A laboratory microscope leaves the factory with three objectives in a four-place turret that faces upwards. The fourth hole would let dust and drips fall into the light path, so it needs a closure that the user removes by hand when adding an objective.

- Screws into an M25 x 0.75 hole with 5.7 mm of thread below its seat.
- The seat is a flat 29 mm across, sunk about 1.8 mm into the turret's face.
- Stays below 15 mm above the seat, so that it swings clear under the stage.
- No load but finger torque. Wiped with 70% ethanol; dark, since it sits near the light path.
- 2,000 a year.

The hole sets the thread, so what is left to choose is the head and the material. I turn the plug from 6061 bar and anodise it black: it resists the ethanol wipe, and a threaded mould would be a lot of tool for 2,000 small plugs a year.

The threaded end is 4.5 mm long, which stays 1.2 mm short of the thread's end, so the head always closes on its seat. A 1.3 mm relief under the head lets the thread tool run out, and leaves 2.7 mm of full thread, over three turns.

The head is 28 mm across, with 0.5 mm of air round it in the recess. It is 5 mm high, so about 3.2 mm stands proud for the fingers, far below the 15 mm limit. The plug is solid: hollowing it would add a cut and save only a few grams.

CAD program (build123d, mm):

```python
"""Dust plug."""

from build123d import *

OBJECTIVE_THREAD = 25


def turned(*profile, mode=Mode.ADD):
    """Revolves a closed outline of (diameter, height) about Z."""
    with BuildSketch(Plane.XZ) as half:
        Polygon(*[(d / 2, z) for d, z in profile], align=None)
    revolve(half.sketch, Axis.Z, mode=mode)


def objective_thread():
    """M25 x 0.75, 4.5 long, with its relief."""
    return (24, -4.5), (OBJECTIVE_THREAD, -4), (OBJECTIVE_THREAD, -1.3), (23.8, -1.3), (23.8, 0)


with BuildPart() as p:
    turned((0, -4.5), *objective_thread(), (28, 0), (28, 4), (26, 5), (0, 5))

result = p.part
```
